Design the short shaft that joins a mitre gear to the wave generator of a robot's last axis. One goes into each of 1,000 robots a year.

Distances run forward along the shaft from the point where the two gear axes cross. The mitre gear lies from 8.5 to 17.5 mm, with a Ø12 bore and a flat 5.4 mm from its centre. This flat ends at 15, and from 16.9 on the bore is opened to Ø12.4. Two ball bearings, 12 × 21 × 5, follow directly, from 17.5 to 27.5; their inner rings are Ø14.9 outside. In front of them a fixed snap ring leaves a Ø18.5 opening. The generator lies from 30.5 to 41.6, with a Ø8 bore and a flat 3.2 mm from the centre. This flat begins at 33.5; behind it the bore is round.

The peak torque is 1.6 N m, in both directions, at up to 4,100 rpm. The shaft goes in from the front with its bearings on, the gear is added from behind, and the generator comes last. Grease surrounds it all.

The order of fitting asks for one shoulder in the middle, with both ends open. I turn the shaft from C45 bar. The shoulder is Ø14.5 and 3 mm long. It bears on the bearing's inner ring only and passes the snap ring with 2 mm to spare.

Behind it, a 12.01 mm seat holds both inner rings tight. The gear's length is 11.97 mm, so the gear slides on and can be bonded. In front, a 7.98 mm end takes the generator.

Milled flats carry the torque, which saves keys on such small diameters. The thinnest section is 7.2 mm across its flat and sees about 22 MPa at 1.6 N m, so plain C45 is enough without hardening. An M3 thread in the front end takes a screw and washer. The shaft stops 0.2 mm short of the generator's end, so the washer clamps the generator against the shoulder.

CAD program (build123d, mm):

```python
"""Bevel shaft."""

import math
from collections import namedtuple
from build123d import *

UP, DOWN, LEFT, RIGHT, FRONT, REAR = (Vector(v) for v in [(0, 0, 1), (0, 0, -1), (0, 1, 0), (0, -1, 0), (1, 0, 0), (-1, 0, 0)])
PITCH = {3: 0.5, 4: 0.7, 5: 0.8, 6: 1, 8: 1.25, 10: 1.5, 12: 1.75, 25: 1.5}
NOTCH_DEPTH = 1.5
GENERATOR6 = (30.5, 41.6)
BEARING_6801 = (12, 21, 5)
MITRE_BACK = 17.5
MITRE_BORE = 12
MITRE_FLAT = 5.4
NOSE_BEARINGS_END = MITRE_BACK + 2 * BEARING_6801[2]
Turned = namedtuple("Turned", "outside inside edge tip", defaults=[(), 0.3, 0])
SHAFT6 = Turned([(MITRE_BORE - 0.03, 10, MITRE_BACK - 0.5), (12.01, MITRE_BACK - 0.5, NOSE_BEARINGS_END), (14.5, NOSE_BEARINGS_END, GENERATOR6[0]), (7.98, GENERATOR6[0], GENERATOR6[1] - 0.2)])


def facing(way, at=(0, 0, 0)):
    """The plane at a point whose normal is way."""
    way = Vector(way).normalized()
    across = LEFT if abs(way.X) > 0.99 else FRONT
    return Plane(at, across - way * across.dot(way), way)


def outline(points, radius=0):
    with BuildSketch() as sketch:
        turning = sum(a[0] * b[1] - a[1] * b[0] for a, b in zip(points, [*points[1:], points[0]]))
        Polygon(*(points if turning > 0 else points[::-1]), align=None)
        if radius:
            fillet(sketch.vertices(), radius)
    return sketch.sketch


def panel(width, height, radius, at=(0, 0)):
    with BuildSketch() as sketch:
        with Locations(at):
            RectangleRounded(width, height, radius)
    return sketch.sketch


def revolved(profile, plane=Plane.XY):
    """A solid of revolution about the plane's normal, from (radius, height) points."""
    with BuildPart() as part:
        revolve(Plane.XZ * outline(profile), Axis.Z)
    return plane * part.part


def contour(steps, edge, side, tip=0):
    """(radius, height) along the outside (side 1) or the bore (side -1) of a turned piece, its outer corners chamfered."""
    points = []
    for k, (d, low, high) in enumerate(steps):
        for z, inward, other in ((low, 1, k - 1), (high, -1, k + 1)):
            rise = side * (d - steps[other][0]) / 2 if 0 <= other < len(steps) else 4 * edge
            c = min(edge, rise / 2) if d and rise > 0.1 else 0
            c = tip if tip and other < 0 else c
            points += [(d / 2 - side * c, z), (d / 2, z + inward * c)][::inward] if c else [(d / 2, z)]
    return points


def turned(shape):
    inside = shape.inside or [(0, shape.outside[0][1], shape.outside[-1][2])]
    return revolved(contour(shape.outside, shape.edge, 1, shape.tip) + contour(inside, shape.edge, -1)[::-1])


Side = namedtuple("Side", "way features")
Pad = namedtuple("Pad", "at width height above radius", defaults=[10])
Spigot = namedtuple("Spigot", "at d outer above lead", defaults=[0])
Seat = namedtuple("Seat", "at d depth cored above lead fine", defaults=[0, 0, 0, False])
LeadIn = namedtuple("LeadIn", "at d lead")
Groove = namedtuple("Groove", "at d width depth")
Notch = namedtuple("Notch", "at turn length depth above", defaults=[NOTCH_DEPTH, 0.1])
Reamed = namedtuple("Reamed", "at d depth above beyond", defaults=[0, 1])
Tapped = namedtuple("Tapped", "at d depth above pitch", defaults=[0, 0])
DRILL_POINT = math.tan(math.radians(20))


def pilot_hole(feature):
    """Diameter and depth of the hole that is drilled for a feature."""
    if isinstance(feature, Tapped):
        pitch = feature.pitch or PITCH[feature.d]
        return round(feature.d - pitch + 0.01, 1), feature.depth + 2 * pitch
    return (feature.d - 0.2, feature.depth + feature.beyond) if isinstance(feature, Reamed) else (feature.d, feature.depth)


def vee(length, depth, above):
    """A groove of 90 degrees along x, with the ends that a pointed cutter leaves."""
    half = depth + above
    with BuildPart() as groove:
        extrude(Plane.YZ * outline([(0, -depth), (half, above), (-half, above)]), length / 2, both=True)
        add([revolved([(0, -depth), (half, above), (0, above)], Plane((x, 0, 0), LEFT, UP)) for x in (-length / 2, length / 2)])
    return groove.part


def cutter(f):
    """What a feature takes away, with its mouth at the origin."""
    if isinstance(f, Pad):
        return Solid.extrude(panel(f.width, f.height, f.radius).face(), UP * f.above)
    if isinstance(f, Notch):
        return Rot(0, 0, f.turn) * vee(f.length, f.depth, f.above)
    r = f.d / 2
    if isinstance(f, LeadIn):
        return revolved([(0, -f.lead - 1), (r - 1, -f.lead - 1), (r + f.lead, 0), (0, 0)])
    if isinstance(f, Groove):
        return revolved([(r + side * f.width / 2, z) for side, z in [(-1, 0), (-1, -f.depth), (1, -f.depth), (1, 0)]])
    if isinstance(f, Spigot):
        tip = [(r - f.lead, f.above), (r, f.above - f.lead)] if f.lead else [(r, f.above)]
        return revolved([(r, 0), (f.outer / 2, 0), (f.outer / 2, f.above), *tip])
    if isinstance(f, Seat):
        mouth = [(r, -f.lead), (r + f.lead, 0)] if f.lead else [(r, f.above)]
        return revolved([(0, -f.depth), (r, -f.depth), *mouth, (0, mouth[-1][1])])
    d, depth = pilot_hole(f)
    step = [(d / 2, -f.depth), (r, -f.depth)][depth == f.depth:] if d < f.d else []
    return revolved([(0, -depth - d / 2 * DRILL_POINT), (d / 2, -depth), *step, (r, f.above), (0, f.above)])


def machine(*sides):
    """Cuts the features of these sides into the part that is being built."""
    for side in sides:
        for feature in side.features:
            tool = cutter(feature)
            add([facing(side.way, at) * tool for at in feature.at], mode=Mode.SUBTRACT, clean=False)


def flat(at, low, high):
    return Solid.make_box(5, 12, high - low, Plane((at, -6, low)))


PULLEY6_FLATS = [(MITRE_FLAT, MITRE_BACK - 10, MITRE_BACK - 2)]
SHAFT6_FLATS = [*PULLEY6_FLATS, (3.2, GENERATOR6[0] + 2, GENERATOR6[1])]
SHAFT6_END = Side(UP, [Tapped([UP * SHAFT6.outside[-1][2]], 3, 8)])

with BuildPart() as shaft:
    add(turned(SHAFT6))
    add([flat(*f) for f in SHAFT6_FLATS], mode=Mode.SUBTRACT)
    machine(SHAFT6_END)

result = shaft.part
```
